Please design the pinion that drives a servo's output wheel. It turns on a fixed, hardened pin of 2.08 mm and is itself driven by a steel wheel pressed onto it.

Measure from that wheel's lower face. The wheel is 2.0 thick, above the datum, with a 4.7 bore, and brings 0.66 N m at stall. Below the datum is the output wheel, 11.4 away: 28 teeth, module 0.6, 25°, shift -0.3, its face from 0.3 to 4.7 down. The pinion needs 10 teeth. It runs on another gear's end face 4.7 down, and a brass bush limits it 2.25 up; leave it a little end play. A round hub, 9.8 across, turns 9.0 from its axis.

It runs at 200 rpm in grease, from -20 to 60 °C. Each servo has one, and we make 200,000 a year.

Of the 0.66 N m that arrives, about 0.60 leaves through the teeth: 0.60 / 0.003 = 200 N at the 3.0 pitch radius. With so few teeth that calls for steel. I take 42CrMo4 bar already at 30 HRC, so nothing is quenched after the small bore is cut.

The shift of +0.3 matches the wheel's -0.3. It thickens the roots and leaves 1.38 of wall between root and bore. Tips are 7.56 across, 0.3 clear of the neighbouring hub. The teeth are 4.7 long and cover the output wheel's whole face.

Above them a stub, 2.1 long, carries a straight knurl of 4.78 that bites into the 4.7 bore. It stands 0.1 out of the wheel and leaves 0.15 of end play under the bush. The tooth ends form the shoulder against the wheel.

The bore is 2.1, for 0.02 of play on the pin. Pressing closes it, so it is sized afterwards. A 0.3 chamfer at the toothed end leads the pin in.

CAD program (build123d, mm):

```python
"""Pinion C, drawn upside down against the brief: z = 0 is the wheel's lower face, with the teeth above it and the stub below."""

from math import acos, cos, pi, radians, sin, tan
from typing import NamedTuple
from build123d import *

class Teeth(NamedTuple):
    module: float
    count: int
    shift: float
    pressure_angle: float = 20
    backlash: float = 0

    @property
    def pitch_r(self):
        return self.module * self.count / 2

    @property
    def tip_r(self):
        return self.pitch_r + self.module * (1 + self.shift)

    @property
    def root_r(self):
        return self.pitch_r - self.module * (1.25 - self.shift)


def stage(module, pinion, wheel, shift, backlash, angle=20):
    """A pinion and its wheel; their shifts cancel, so the centre distance stays the standard one."""
    return Teeth(module, pinion, shift, angle), Teeth(module, wheel, -shift, angle, backlash)


SLOW_BACKLASH = 0.04
PINION_C, OUTPUT_WHEEL = stage(0.6, 10, 28, 0.3, SLOW_BACKLASH, 25)
DECK_Z, DECK_T = 23.1, 1.0  # underside and thickness of the case's floor under the gears, from which their heights are stacked
GEAR_GAP = 0.3
THRUST = 0.1  # by which a pinion's stub stands out of its wheel, and a bush out of its seat
PRESS = 0.08  # by which a straight knurl is larger than its bore
EDGE = 0.1  # chamfer of small turned edges
WHEEL_A_T, WHEEL_B_T, OUTPUT_WHEEL_T, WHEEL_C_T = 0.8, 1.3, 4.4, 2.0
WHEEL_C_BORE = 4.7
WHEEL_A_Z = DECK_Z + DECK_T + 2 * THRUST
WHEEL_B_Z = WHEEL_A_Z + WHEEL_A_T + GEAR_GAP
OUTPUT_Z = WHEEL_B_Z + WHEEL_B_T + GEAR_GAP
HAT_TOP_Z = OUTPUT_Z + OUTPUT_WHEEL_T
WHEEL_C_Z = HAT_TOP_Z + GEAR_GAP
PINION_C_FACE = WHEEL_C_Z - OUTPUT_Z
PINION_C_STUB = WHEEL_C_T + THRUST
PINION_C_MOUTH = 0.3
CENTRE_BORE = 2.1


def toothed(teeth):
    """Involute teeth, the first on +X."""
    alpha, tip_r = radians(teeth.pressure_angle), teeth.tip_r
    base_r = teeth.pitch_r * cos(alpha)
    start_r = max(base_r, teeth.root_r)
    thickness = teeth.module * (pi / 2 + 2 * teeth.shift * tan(alpha)) - teeth.backlash

    def half_angle(r):
        roll = acos(min(base_r / r, 1))
        return thickness / (2 * teeth.pitch_r) + tan(alpha) - alpha - tan(roll) + roll

    def point(r, angle):
        return r * cos(angle), r * sin(angle)

    radii, pitch = (start_r, (start_r + tip_r) / 2, tip_r), 2 * pi / teeth.count
    foot = half_angle(start_r)
    with BuildSketch() as plan:
        with BuildLine():
            for middle in (k * pitch for k in range(teeth.count)):
                for side in (-1, 1):
                    ThreePointArc(*(point(r, middle + side * half_angle(r)) for r in radii))
                    if start_r > teeth.root_r:
                        Line(point(teeth.root_r, middle + side * foot), point(start_r, middle + side * foot))
                ThreePointArc(*(point(tip_r, middle + side * half_angle(tip_r)) for side in (-1, 0, 1)))
                ThreePointArc(*(point(teeth.root_r, middle + a) for a in (foot, pitch / 2, pitch - foot)))
        make_face()
    return plan.sketch


def bottom_edges(part):
    return part.edges().group_by(Axis.Z)[0]


def circles(part, d, z):
    """The round edges of diameter d at height z."""
    return [e for e in part.edges().filter_by(GeomType.CIRCLE) if abs(2 * e.radius - d) < 1e-3 and abs(e.arc_center.Z - z) < 1e-3]


DOWN = (Align.CENTER, Align.CENTER, Align.MAX)
teeth = PINION_C
face = PINION_C_FACE
wheel_bore = WHEEL_C_BORE
stub = PINION_C_STUB
bore = CENTRE_BORE
stub_mouth = EDGE
teeth_mouth = PINION_C_MOUTH

with BuildPart() as gear:
    extrude(toothed(teeth), face, dir=(0, 0, 1))
    Cylinder((wheel_bore + PRESS) / 2, stub, align=DOWN)
    chamfer(bottom_edges(gear), EDGE)
    with Locations(Plane.XY.offset(-stub).rotated((180, 0, 0))):
        CounterSinkHole(bore / 2, bore / 2 + stub_mouth, face + stub, 90)
    if teeth_mouth:
        chamfer(circles(gear, bore, face), teeth_mouth)

result = gear.part
```
